The steering arm of a truck tilts in a yoke, and a cross pin limits its travel. The pin passes through 10 mm holes in the yoke's two 5 mm side plates, which measure 104 mm over their outer faces. Just inside each plate it carries a hard plastic sleeve, 9.7 mm in bore and 14 mm long, that runs in a curved slot of the arm, 31 mm from the tilt axis. A careless user may throw 300 N on the grip, 480 mm from that axis. The pin has to come out when the arm is removed. 200 a year.

The grip's leverage turns 300 N into 300 x 480 / 31 = 4.6 kN at the pin, 2.3 kN for each sleeve. The slots meet the sleeves about 7 mm from the middle of the side plates, so the pin bends with 16 N·m: 16,300 / 97 = 168 MPa. Mild steel would have little left for repeated blows, so it is 42CrMo4, turned from bar and blackened.

At 9.96 mm it slides through the yoke's holes and still grips the sleeves. A head 14 mm across and 3 mm thick stops it on one side. On the other, a circlip sits in a groove of 9.6 mm diameter that begins 104.4 mm from the head, just outside the yoke. There the groove takes no bending, and one pair of pliers frees the pin. A chamfered tip helps it through the sleeves.

The model, in CadQuery:

```python
"""Tiller stop pin."""

import cadquery as cq

YOKE_X = 52
STOP_D = 10
PIN_FIT = 0.04


def make_tiller_stop_pin():
    """A headed pin with a DIN 471 groove; its origin lies under the head."""
    r, groove = (STOP_D - PIN_FIT) / 2, -2 * YOKE_X - 0.4
    return (
        cq.Workplane("XZ")
        .polyline([
            (0, groove - 3.5),
            (r - 0.6, groove - 3.5),
            (r, groove - 2.9),
            (r, groove - 1.1),
            (4.8, groove - 1.1),
            (4.8, groove),
            (r, groove),
            (r, 0),
            (7, 0),
            (7, 2.4),
            (6.4, 3),
            (0, 3),
        ])
        .close()
        .revolve(360, (0, 0, 0), (0, 1, 0))
    )


result = make_tiller_stop_pin()
```
